One turn of this pulley must move an AT3 belt by 120 mm. The belt is 16 mm wide, with 3 mm pitch and teeth 1.1 mm high, and it wraps at least half a turn. Torque peaks at 10 N m, at speeds about 750 rpm.

Positions are along the shaft from the belt's middle. The shaft has a 16.03 mm seat, a 5 mm key that stands up to 10 mm from the axis, and an 18 mm collar from +8 to +10 mm. A bearing's inner ring, 19.2 mm outside, starts at −10 mm and needs a shoulder. The outer rings must not be touched.

Two steel flanges keep the belt on. They are 0.6 mm thick, with a 26 mm bore and 40 mm outside, and must stay fixed to the pulley. The room round it is 20.6 mm wide.

Five go into each set of three axes, so 5,000 a year.

120 mm a turn at 3 mm pitch means 40 teeth and a 38.2 mm pitch diameter. At the peak the belt pulls 524 N, which is 26 N on each of the 20 teeth in mesh.

At 5,000 a year the teeth come from a toothed 6061 bar, not from cutting each pulley. Slices are turned, bored and broached.

The toothed face is 17.5 mm wide, 1.5 mm more than the belt. At each end a 26 mm spigot carries a flange, and its rim is rolled over, so no screws take up width.

The 16 mm bore is pressed on the shaft. If the press fit ever slipped, the key would carry 10 N m / 8 mm = 1,250 N on 11 × 2 mm, or 57 MPa.

On the motor side a recess, 20 mm across and 1.75 mm deep, takes in all but 0.25 mm of the collar. On the other side a 19 mm hub reaches to −10 mm and meets only the bearing's inner ring. The whole is 19.75 mm long and turns freely in its room.

CAD program (CadQuery, mm):

```python
"""Pulley."""

import math
import cadquery as cq

LEAD_IN = 0.3
BELT_PITCH = 3
TEETH = 40
BELT_LAND = 0.2
TOOTH_TIP = 1.5
TOOTH_FLANK = 25
TOOTH_SLOPE = math.tan(math.radians(TOOTH_FLANK))
PITCH_R = TEETH * BELT_PITCH / (2 * math.pi)
POCKET_W = 20.6
BEARING_IN = 10
COLLAR_T = 2
KEY_W = 5
PULLEY_FACE, PULLEY_HUB, PULLEY_BORE, PULLEY_KEYWAY, PULLEY_RECESS = 17.5, 19, 16, 10.3, 20
PULLEY_GROOVE = 1.15  # depth
FLANGE_BORE = 26
FLANGE_T = 0.6
BOSS_D, BOSS_H, LIP_OVER, LIP_T = 24, 0.4, 0.3, 0.3  # the rim of each spigot is rolled over its flange
SIDES = (-1, 1)


def pulley_section():
    """The toothed bar that pulleys are sliced from."""
    tip, mouth = PITCH_R - BELT_LAND, TOOTH_TIP + 2 * PULLEY_GROOVE * TOOTH_SLOPE
    groove = [
        (0, -mouth / 2),
        (0, mouth / 2),
        (-PULLEY_GROOVE, TOOTH_TIP / 2),
        (-PULLEY_GROOVE, -TOOTH_TIP / 2),
        (0, -mouth / 2),
    ]
    return cq.Sketch().circle(tip - 0.02).parray(tip, 0, 360, TEETH).polygon(groove, mode="s").reset()


lip_d = FLANGE_BORE + 2 * LIP_OVER
lip_t = LIP_T

seat = PULLEY_FACE / 2 + FLANGE_T
part = (
    cq.Workplane("XY", origin=(0, 0, -PULLEY_FACE / 2))
    .placeSketch(pulley_section())
    .extrude(PULLEY_FACE)
    .union(cq.Workplane("XY").cylinder(2 * seat, FLANGE_BORE / 2))
    .union(cq.Workplane("XY").cylinder(2 * (seat + BOSS_H), BOSS_D / 2))
)
for s in SIDES:
    part = part.union(cq.Workplane("XY", origin=(0, 0, s * (seat + lip_t / 2))).cylinder(lip_t, lip_d / 2))
part = part.union(cq.Workplane("XY").circle(PULLEY_HUB / 2).extrude(-BEARING_IN))

part = (
    part.copyWorkplane(cq.Workplane("XY", origin=(0, 0, BEARING_IN)))
    .pushPoints([(0, 0)])
    .cboreHole(PULLEY_BORE, PULLEY_RECESS, COLLAR_T, POCKET_W)
)

# lead-in at the mouth of the bore, on the floor of the recess
reach, floor = PULLEY_BORE / 2 + 0.5, BEARING_IN - COLLAR_T
part = part.edges(
    cq.selectors.BoxSelector((-reach, -reach, floor - 0.1), (reach, reach, floor + 0.1), boundingbox=True)
).chamfer(LEAD_IN)

part = part.cut(cq.Workplane("XY").box(PULLEY_KEYWAY, KEY_W, POCKET_W, centered=(False, True, True)))

result = part
```
